A vehicle's parking brake is applied by a coil spring and held off by an actuator. This part passes the spring's force to the brake's push rod.

- Spring: 38 mm outside, 29 mm inside; it pushes up to 680 N. Its working end lies 56 mm from the actuator's face when held off.
- Actuator rod: 16 mm across, inside the spring. Its flat nose stands 51 mm from the same face, with an M8 thread in it.
- Push rod: M8, screwed into that nose. A thin M8 nut, 4 mm high, clamps this part against the nose.
- The whole line moves 20 mm further out when the brake is applied; the master cylinder's face stands 89 mm from the actuator's.
- A mounting plate lies 25 mm below the axis.
- Damp air, 200 a year.

The spring ends 5 mm beyond the rod's nose, so the part is a stepped disc: a 5 mm spigot fills that distance inside the spring, and a 5 mm flange carries the spring's end.

The spigot is 28.6 mm across, 0.2 mm clear of the coils on each side, and keeps the spring centred. The flange is 40 mm, which covers the 38 mm spring and stays 5 mm above the plate. The bore of 8.4 mm lets the M8 push rod through, and the nut locks seat and rod together.

With the nut, the stack ends at 65 mm, and at 85 mm with the brake applied: 4 mm short of the master cylinder.

Stress is small, as the coils press only 2.5 mm outside the spigot. C45 is chosen because the spring's end digs into it less than into mild steel. It is turned, drilled and parted from bar, faced on its back and zinc plated.

CAD program (FreeCAD, mm):

```python
"""Spring seat."""

import FreeCAD as App
import Part
from FreeCAD import Vector

SEAT_D, SEAT_SPIGOT, SEAT_T, SEAT_HOLE = 40, 28.6, 5, 8.4


def turned(profile):
    """A solid of revolution about z through corners (radius, z)."""
    points = [Vector(r, 0, z) for r, z in profile]
    face = Part.Face(Part.makePolygon(points + points[:1]))
    return face.revolve(Vector(0, 0, 0), Vector(0, 0, 1), 360)


def seat_profile():
    """From the spigot's end; the spring bears on z = 0."""
    spigot, flange = SEAT_SPIGOT / 2, SEAT_D / 2
    return [(spigot - 1, -SEAT_T), (spigot, 1 - SEAT_T), (spigot, 0), (flange, 0), (flange, SEAT_T - 0.5), (flange - 0.5, SEAT_T)]


seat = turned([(SEAT_HOLE / 2, -SEAT_T), *seat_profile(), (SEAT_HOLE / 2, SEAT_T)])

result = seat
Part.show(result)
```
